The top of a machine base, 650 wide, carries either one wide placing module, centred at x 325, or two narrow ones, at x 162.5 and 487.5. Together they weigh up to 700 kg. Take x from the base's left end, y from the modules' front plane and z from the floor; the modules stand at z 450. Each has a tongue 39.8 wide and 4 high under it, from y 20 to 370, slides in from the front and must stop there. At y 1465 an M12 screw on its middle line reaches 18 into the deck. Spent tape drops through at y 402 to 448, across x 35 to 615, and cables rise at y 1330 to 1380. Upright plates carry the deck at both ends and are welded to it. The deck begins at y -150, and the base ends at y 1490. Two panels of 2 sheet are screwed to the deck with M5 x 12: the fascia lies on its front edge, with screws at x 60 and 590, y -128, and the rear panel stands against its back edge, with one at x 550, z 432. One for each of 300 lines a year.

The modules take their level from this plate, so it has to stay flat under load. At 25 thick, held only by its ends, it sags by less than 0.1 mm under 700 kg. The thickness also gives the M12 screws thread enough for the 18 that they reach in. Their holes are drawn 24 deep, which leaves 1 under them, but a drill's point is 3 long: drill and tap these three right through.

I cut it from S235 plate 30 thick, which welds well to the uprights. Once the base is welded, I mill the top flat, down to 25, and then cut the grooves and threads, so that distortion neither rocks the modules nor shifts the grooves. Three grooves, 40 wide and 5 deep, run from the front edge to y 370. The tongue has 0.1 on each side and 1 under it, and butts on the groove's end. Three grooves and three threads serve both kinds of module.

Two windows pass tape and cables: 584 by 70, and 530 by 135. The tape's is 12 longer than the falling strip at front and back.

The model, in OpenSCAD:

```openscad
// Short deck.

$fn = 96;

NARROW = 325;
SHORT = 650;
SHEET = 2;
BASE_BACK = 1490;
BASE_TOP = 450;
DECK_T = 25;
DECK_FRONT = -150;
WASTE_Y = [402, 448];  // the spent tape falls through here
CAST_WALL = 12;

// the tongue under the bed slides along the deck's groove and butts on its end
TRACK_W = 40;
TRACK_H = 4;
TONGUE_END = 370;
BAY_X = SHORT / 2;
DECK_Z = BASE_TOP - DECK_T;
TRACK_FLOOR = BASE_TOP - TRACK_H - 1;

module_seats = [for (k = [-1, 0, 1]) BAY_X + k * NARROW / 2];
eps = 0.1;

module rect(us, vs, radius = 0) {
    offset(r = radius)
        translate([us[0] + radius, vs[0] + radius])
            square([us[1] - us[0] - 2 * radius, vs[1] - vs[0] - 2 * radius]);
}

// With ways for the spent tape and for the cables.
module deck_outline() {
    difference() {
        rect([0, SHORT], [DECK_FRONT, BASE_BACK]);
        rect([BAY_X - 292, BAY_X + 292], [WASTE_Y[0] - 12, WASTE_Y[1] + 12], 15);
        rect([BAY_X - 265, BAY_X + 265], [1250, 1385], 25);
    }
}

module deck_tracks() {
    for (x = module_seats)
        rect([x - TRACK_W / 2, x + TRACK_W / 2], [DECK_FRONT - 20, TONGUE_END], 10);
}

// A threaded hole down from the origin, for a screw that clamps the grip above it.
module tap(d, length, grip) {
    depth = length - grip + d / 2;
    translate([0, 0, -depth])
        cylinder(d = d, h = depth + eps);
}

module deck_bolts() {
    // bed
    for (x = module_seats)
        translate([x, 1465, BASE_TOP])
            tap(12, 30, CAST_WALL);

    // fascia
    for (x = [60, SHORT - 60])
        translate([x, DECK_FRONT + 22, BASE_TOP])
            tap(5, 12, SHEET);

    // back
    translate([SHORT - 100, BASE_BACK, DECK_Z + 7])
        rotate([-90, 0, 0])
            tap(5, 12, SHEET);
}

difference() {
    translate([0, 0, DECK_Z])
        linear_extrude(DECK_T)
            deck_outline();
    translate([0, 0, TRACK_FLOOR])
        linear_extrude(BASE_TOP - TRACK_FLOOR + eps)
            deck_tracks();
    deck_bolts();
}
```
